- Drives the gear train of a vacuum robot's floor roller, from the motor's shaft.
- Shaft: 2.3 mm, knurled, up to 12 mm from the motor's flange (z = 0).
- Mates with a nylon wheel of 45 teeth: module 0.5, 20°, profile shift -0.3, centre distance 14.25 mm, teeth from z = 5 to 8.4. The ratio is 3.75.
- Two screw heads, 5 mm across, stand 8 mm either side of the shaft, up to z = 4.5.
- Torque 8 mN m at 7,000 rpm; 22 mN m before the motor is cut off.
- Greased and closed in, close to a warm motor, and heard in a living room.
- One a robot, 30,000 a year.

Forty-five teeth and a ratio of 3.75 leave 12 for the pinion. At 20° so few teeth are undercut unless the profile is shifted outward by about (17 - 12) / 17 = 0.29, so I take 0.3. This matches the wheel's shift and keeps the centre distance. It also leaves 1.4 mm between bore and tooth root.

Acetal suits a fast pinion against a nylon wheel: it is quiet and slides well. A mould makes teeth and bore in one shot, where a brass pinion would have to be cut.

At 22 mN m the tooth force is 22 / 3 = 7.3 N. Over the 3.4 mm that mesh, that means about 12 MPa at the root, with a form factor of 0.35. The pinion is 4 mm long, from z = 4.4 to 8.4, so it covers the wheel's whole face. The bore is 0.06 mm under the shaft for the knurl to grip, with a small chamfer to start it.

CAD program (OpenSCAD, mm):

```openscad
// Roller pinion.

$fn = 96;

eps = 0.01;
shift = 0.3;
backlash = 0.07;
pinion = [12, 0.5];  // teeth, module
motor_shaft = 2.3;
z0 = 4.4;
z1 = 8.4;

function at(r, angle) = r * [cos(angle), sin(angle)];

function involute(angle) = tan(angle) - angle * PI / 180;

function circumcentre(a, b, c) =
    let (u = b - a, v = c - a)
    a + [v.y * (u * u) - u.y * (v * v), u.x * (v * v) - v.x * (u * u)] / (2 * cross(u, v));

// The points of an arc from a through b to c, less than half a turn.
function arc(a, b, c, steps = 12) =
    let (
        o = circumcentre(a, b, c),
        p = a - o,
        q = c - o,
        start = atan2(p.y, p.x),
        sweep = atan2(cross(p, q), p * q)
    )
    [for (i = [0:steps]) o + at(norm(p), start + sweep * i / steps)];

// The chamfer at the mouth of a hole that runs from z up.
module lead_in(d, z, size = 0.3) {
    translate([0, 0, z - eps])
        cylinder(h = size + 0.1 + eps, r1 = d / 2 + size + eps, r2 = d / 2 - 0.1);
}

// A straight hole from its chamfered mouth at z0.
module pilot(d, z0, z1) {
    translate([0, 0, z0 - eps])
        cylinder(h = z1 - z0 + 2 * eps, d = d);
    lead_in(d, z0);
}

// Involute teeth of 20 degrees, with a tooth toward +x.
module teeth(gear, shift, z0, z1) {
    count = gear[0];
    mod = gear[1];
    pressure = 20;
    pitch = count * mod / 2;
    base = pitch * cos(pressure);
    tip = pitch + mod * (1 + shift);
    root = pitch - mod * (1.25 - shift);

    // Half the angle that a tooth takes up at radius r.
    function half(r) = 180 / PI * (
        (PI / 2 + 2 * shift * tan(pressure) - backlash) / count
        + involute(pressure) - involute(acos(min(base / r, 1))));

    radii = [root, (max(base, root) + tip) / 2, tip];

    translate([0, 0, z0])
        linear_extrude(height = z1 - z0)
            polygon([
                for (k = [0:count - 1])
                    let (
                        middle = 360 * k / count,
                        rise = [for (r = radii) at(r, middle - half(r))],
                        fall = [for (r = radii) at(r, middle + half(r))]
                    )
                    each concat(
                        arc(rise[0], rise[1], rise[2]),
                        arc(fall[2], fall[1], fall[0])
                    )
            ]);
}

difference() {
    teeth(pinion, shift, z0, z1);
    pilot(motor_shaft - 0.06, z0, z1);
}
```
